- Top end of a drone's removable landing leg. It joins the leg's tube to a socket on the body.
- Datum: leg axis, z up; socket mouth at z = -34; x in the plane in which the leg leans; mm.
- Socket: keyed bore from the mouth up to z = 20, x = -10 to 8 and y = ±7.5 at the mouth, tapering 0.6° a side. Corner radii are 5 at x = -10 and 1.4 at x = 8. Wires cross the bore above z = 5.
- A threaded collar pulls the leg home. Its lip, of 22.4 bore, bears upward at z = -37 inside a 25.2 recess.
- Carbon tube, 22 outside and 20 inside, with a glass inner ply, starts at z = -37. A 3 mm pin crosses it along y at z = -48.
- Load: 249 N upward at the skid, 101 to the side of the tube's top.
- The skid must not twist out of line. Wet grass, mud.
- 16,000 a year.

Three jobs lie in a row along the axis: a key for the socket, a flange for the collar and a spigot for the tube. Die casting forms all three at once in A380, and only the cross hole is reamed.

The key is 32 mm long and follows the socket's taper with 0.07 mm of clearance, so it goes in easily and comes up snug. Its flat sides keep the skid in line. The flange is 24.6 mm across and 3 mm thick, so the collar's lip has a full ring to push on.

The spigot is 19.8 mm across at the flange and 28 mm long. That leaves 0.1 mm round it for adhesive at the flange and, with the draft, 0.37 mm at the lower end, so the adhesive must be a gap-filling one. Cores from both ends lighten the piece, but its walls stay uneven: 1.6 mm beside the core at the key's top, and over 6 mm in the key's corners at the flange, where some porosity must be expected. Just below the flange the landing gives 25 N m over about 590 mm³, or 43 MPa, well under A380's yield. The pin backs up the bond. The tube's glass ply keeps the spigot from the carbon, and paint on the flange does so at the tube's cut end. The stainless pin can still join the two metallically where it passes through the tube's drilled wall, so coat it with the adhesive as it is pressed in and fill the holes round its ends, to keep water out. Mask the spigot and the key before painting: the bond would hold only as well as the paint, and a coat on the key could fill its 0.07 mm of clearance and keep the flange off its seat.

The model, in CadQuery:

```python
"""Leg plug."""

import math
import cadquery as cq

TUBE_WALL = 1
PIN_SEAT = 2.98
STRUT_D = 22
SOCKET_MOUTH = -34
PLUG_FLANGE = 3
PLUG_PIN_Z = -48


def tan(degrees):
    return math.tan(math.radians(degrees))


seat = SOCKET_MOUTH - PLUG_FLANGE
foot = seat - 28
inset = 0.07
spigot_r = (STRUT_D - 2 * TUBE_WALL - 0.2) / 2

# flange and hollow spigot
plug = (
    cq.Workplane("XZ")
    .polyline([
        (0, SOCKET_MOUTH),
        (12.3, SOCKET_MOUTH),
        (12.3 - PLUG_FLANGE * tan(1), seat),
        (spigot_r, seat),
        (spigot_r - 28 * tan(0.55), foot),
        (7.5, foot),
        (7.5 - 27 * tan(1.5), seat - 1),
        (0, seat - 1),
    ])
    .close()
    .revolve(360, (0, 0, 0), (0, 1, 0))
)

# a square-flanked taper keeps the skid in line
leg_key = (
    cq.Sketch()
    .rect(18 - 2 * inset, 15 - 2 * inset)
    .vertices("<X")
    .fillet(5 - inset)
    .reset()
    .vertices(">X")
    .fillet(1.4 - inset)
    .reset()
)
key = (
    cq.Workplane("XY", origin=(-1, 0, SOCKET_MOUTH))
    .placeSketch(leg_key)
    .extrude(-2 - SOCKET_MOUTH, taper=0.6)
    .faces(">Z")
    .edges()
    .fillet(0.7)
)

# drafted bore down through the key into the spigot
depth = -2 - (seat - 1)
bore = cq.Workplane(
    obj=cq.Solid.makeCone(
        5.5 - depth * tan(1.5), 5.5, depth, cq.Vector(-1, 0, seat - 1), cq.Vector(0, 0, 1)
    )
)

pin = (
    cq.Workplane("XZ")
    .center(0, PLUG_PIN_Z)
    .circle(PIN_SEAT / 2)
    .extrude(STRUT_D / 2, both=True)
)

result = plug.union(key).cut(bore).cut(pin)
```
